Upper housing of a child's two-handed toy remote. Datum: centre of the circuit board, x along the remote, y to its front edge, z up from the table.

- Lower housing: meets at z = 16 on a winged outline 98 x 60 mm, from y = -36 to 24. Screws come up at (±20, 17.7) and (±36, -24), into posts that must reach z = 15.5.
- Circuit board: 70 x 30 mm, top face at z = 19.05, screwed from below at (-11, 5), (22, 11), (22, -11) and (-32, 0).
- Four 11 mm keys at (-23, ±6.6), (16.4, 0) and (29.6, 0), and two of 5.8 mm at (±6, -10). All top out at z = 31.3 and move 0.25 mm. Their flanges, 1.6 mm wider than the keys, end at z = 25.5 and must stay under the housing.
- A 3 mm lamp lies along y at z = 17.6, its base at y = 17.3, and must be seen from the front.
- Each key needs 1.6 N.
- 200,000 a year.

Children hold this in both hands, so it is a smooth ABS shell, moulded with a 1.4 mm wall and parted at the seam. It rises in a quarter round from the seam to a gently crowned face that peaks at z = 30.

The crown leaves room for the key flanges below. A panel raised 0.5 mm, with two islands 0.5 mm higher round the large keys, leaves the keys about 0.8 to 1.8 mm proud at their centres. That is ample for 0.25 mm of travel. The inside doesn't follow these steps, so the roof is 1.9 mm thick under the panel and 2.4 mm under the islands. The key holes are about 0.6 mm wider than the keys at their lower end and open upward with the draft.

Four posts hang from the roof to the board and four to the lower housing. The latter reach 0.5 mm past the seam, so they can centre the two halves. All have cored pilots for tapping screws.

A square notch 27 mm wide in the front edge has a slot through which the lamp shows. Grooves 0.45 mm deep frame the grips.

The part in CadQuery (millimetres):

```python
"""Remote top."""

import math
import cadquery as cq


def tan(angle):
    return math.tan(math.radians(angle))


DRAFT, SLIGHT_DRAFT = 1, 0.6
PILOT = 1.25
PILOT_DEPTH = 5
BOSS = 3.6
SEAT = 0.5
LED_D = 3
REMOTE_WALL = 1.4
SEAM_Z = 16
REMOTE_EDGE = [(0, -26), (11, -26.3), (21, -28.7), (30, -34), (38.5, -36.3), (45.5, -33.3), (48.8, -24.5), (48.6, -12.5), (46, 0), (41, 11.5), (33, 19.6), (23.5, 23.4), (15, 23.8), (8, 23.7), (0, 23.6)]
REMOTE_SHOULDER = [(0, -17.5), (10, -17.7), (19, -19), (26.5, -21), (32, -22.3), (36, -21.5), (38.2, -17), (38.3, -9), (36.6, 0), (33, 7.8), (27.3, 13.3), (20, 15.6), (13, 16), (7, 15.8), (0, 15.8)]
REMOTE_CROWN, REMOTE_CURVE, PANEL, PANEL_RISE, ISLAND = 30, (290, 500), (77, 30.5), 0.5, (29, 15.5)
END_PANEL, GROOVE_W, GROOVE_DEPTH = [(55, 8), (39.5, 8), (42.5, -16), (55, -16)], 0.9, 0.45
KEY_D = 11
SMALL_KEY_D = 5.8
KEY_PAIR = 23
KEY_PITCH = 13.2
KEY_TOP = 31.3
KEY_FLANGE_Z = 24.5
KEYS = [(-KEY_PAIR, KEY_PITCH / 2), (-KEY_PAIR, -KEY_PITCH / 2), (KEY_PAIR - KEY_PITCH / 2, 0), (KEY_PAIR + KEY_PITCH / 2, 0)]
SMALL_KEYS = [(-6, -10), (6, -10)]
LAMP_Y, LAMP_Z, LAMP_NOTCH = 17.3, 17.6, (13.5, 20.8)
REAR_STRIP, REAR_STRIP_TOP = (13, -26.6), 21.5
PAD_BOARD_Z = LAMP_Z + 0.25
PAD_BOARD_T = 1.2
PAD_BOARD_SCREWS = [(-11, 5), (22, 11), (22, -11), (-32, 0)]
REMOTE_SCREWS = [(20, 17.7), (-20, 17.7), (36, -24), (-36, -24)]


def post(at, d, root, end, draft=DRAFT):
    """Round bosses or holes along Z, of diameter d at their end and wider toward their root."""
    height = abs(end - root)
    cone = cq.Solid.makeCone(
        d / 2 + height * tan(draft), d / 2, height,
        pnt=cq.Vector(0, 0, root), dir=cq.Vector(0, 0, 1 if end > root else -1),
    )
    return cq.Workplane("XY").pushPoints(at).eachpoint(lambda loc: cone.moved(loc))


def pilot(at, mouth, floor):
    """Cored holes for tapping screws."""
    return post(at, PILOT, mouth, floor, SLIGHT_DRAFT)


def stack(levels, wall=0.0):
    """A smooth cup through closed outlines, from its rim to its flat crown. Each level lists the points (x, y, z) of its +X half, from -Y to +Y.
    With a wall it is the room inside, which reaches past the rim."""
    rings = [[cq.Vector(*p) for p in level] + [cq.Vector(-x, y, z) for x, y, z in level[-2:0:-1]] for level in levels]
    last, wires = len(rings) - 1, []
    for k, ring in enumerate(rings):
        points = []
        for i, point in enumerate(ring):
            along = ring[(i + 1) % len(ring)] - ring[i - 1]
            out = along.cross(rings[min(k + 1, last)][i] - rings[max(k - 1, 0)][i]).normalized()
            if k == 0:
                out = cq.Vector(out.x, out.y, 1 / 3)
            elif k == last:
                out = cq.Vector(out.x / 2, out.y / 2, 1)
            points.append(point - out * wall)
        points = points[len(ring) // 2:] + points[:len(ring) // 2]
        edge = cq.Edge.makeSpline(points, periodic=True, parameters=list(range(len(ring) + 1)))
        wires.append(cq.Wire.assembleEdges([edge]))
    return cq.Workplane(obj=cq.Solid.makeLoft(wires))


def remote_body(wall=0.0):
    """The top half: a quarter round from the seam to the shoulder, then a face that is gently crowned."""
    seam = SEAM_Z - 0.6

    def face(x, y):
        return REMOTE_CROWN - x * x / (2 * REMOTE_CURVE[0]) - y * y / (2 * REMOTE_CURVE[1])

    levels = []
    for rise, inward in ((0, 0), (0.3, 0.06), (0.57, 0.2), (0.78, 0.42), (0.92, 0.7), (0.985, 1)):
        outline = [(a + (c - a) * inward, b + (d - b) * inward) for (a, b), (c, d) in zip(REMOTE_EDGE, REMOTE_SHOULDER)]
        levels.append([(x, y, seam + (face(x, y) - seam) * rise) for x, y in outline])
    levels += [[(x * f, y * f, face(x * f, y * f)) for x, y in REMOTE_SHOULDER] for f in (0.86, 0.68, 0.48, 0.28)]
    levels.append([(x * 0.1, y * 0.1, REMOTE_CROWN) for x, y in REMOTE_SHOULDER])
    return stack(levels, wall)


def lamp_notch(wall=0.0):
    """The square notch in the front edge, which widens away from the seam."""
    reach = 16
    grow = reach * tan(DRAFT) + wall
    return (
        cq.Workplane("YX", origin=(0, (LAMP_NOTCH[1] + 40) / 2, SEAM_Z + reach))
        .rect(40 - LAMP_NOTCH[1] + 2 * grow, 2 * (LAMP_NOTCH[0] + grow))
        .extrude(reach + 2, taper=DRAFT)
    )


def end_grooves():
    """The groove round the panel at each end."""
    return (
        cq.Workplane("XY", origin=(0, 0, SEAM_Z - 2))
        .polyline(END_PANEL)
        .close()
        .extrude(20)
        .edges("|Z")
        .fillet(1.5)
        .faces("|Z")
        .shell(-GROOVE_W)
        .mirror("YZ", union=True)
        .cut(remote_body(GROOVE_DEPTH))
    )


def remote_top_outside():
    body = remote_body()
    panel = (
        cq.Workplane("XY", origin=(0, 0, SEAM_Z + 5))
        .slot2D(*PANEL)
        .extrude(15)
        .intersect(body.translate((0, 0, PANEL_RISE)))
    )
    islands = (
        cq.Workplane("XY", origin=(0, 0, SEAM_Z + 6))
        .moveTo(-KEY_PAIR, 0)
        .slot2D(*ISLAND, 90)
        .moveTo(KEY_PAIR, 0)
        .slot2D(*ISLAND)
        .extrude(15)
        .intersect(body.translate((0, 0, 2 * PANEL_RISE)))
    )
    rear_strip = (
        cq.Workplane("XY", origin=(0, REAR_STRIP[1] + 2, SEAM_Z - 0.3))
        .placeSketch(cq.Sketch().rect(2 * REAR_STRIP[0], 4).vertices().fillet(0.8))
        .extrude(REAR_STRIP_TOP - SEAM_Z + 0.3, taper=3)
    )
    return (
        body.cut(end_grooves())
        .cut(lamp_notch())
        .union(rear_strip)
        .union(panel)
        .union(islands)
        .cut(post(KEYS, KEY_D + 0.5, KEY_TOP + 4, KEY_FLANGE_Z - 2, DRAFT / 2))
        .cut(post(SMALL_KEYS, SMALL_KEY_D + 0.5, KEY_TOP + 4, KEY_FLANGE_Z - 2, DRAFT / 2))
    )


def remote_top_hollow():
    below = cq.Workplane("XY", origin=(0, 0, -50)).rect(200, 200).extrude(SEAM_Z + 50)
    # the lamp looks out here
    lamp = (
        cq.Workplane("XZ", origin=(0, LAMP_Y, LAMP_Z - 3))
        .slot2D(6 + LED_D + 0.2, LED_D + 0.2, 90)
        .extrude(-10)
    )
    return (
        remote_body(REMOTE_WALL)
        .cut(lamp_notch(REMOTE_WALL))
        .union(below)
        .union(lamp)
        .cut(post(REMOTE_SCREWS, BOSS, REMOTE_CROWN + 1, SEAM_Z - SEAT, SLIGHT_DRAFT))
        .cut(post(PAD_BOARD_SCREWS, BOSS, REMOTE_CROWN + 1, PAD_BOARD_Z + PAD_BOARD_T, SLIGHT_DRAFT))
        .union(pilot(REMOTE_SCREWS, SEAM_Z - 1, SEAM_Z + PILOT_DEPTH + 1))
        .union(pilot(PAD_BOARD_SCREWS, PAD_BOARD_Z, PAD_BOARD_Z + PAD_BOARD_T + PILOT_DEPTH + 1))
    )


outside = remote_top_outside()
hollow = remote_top_hollow()

result = outside.cut(hollow)
```
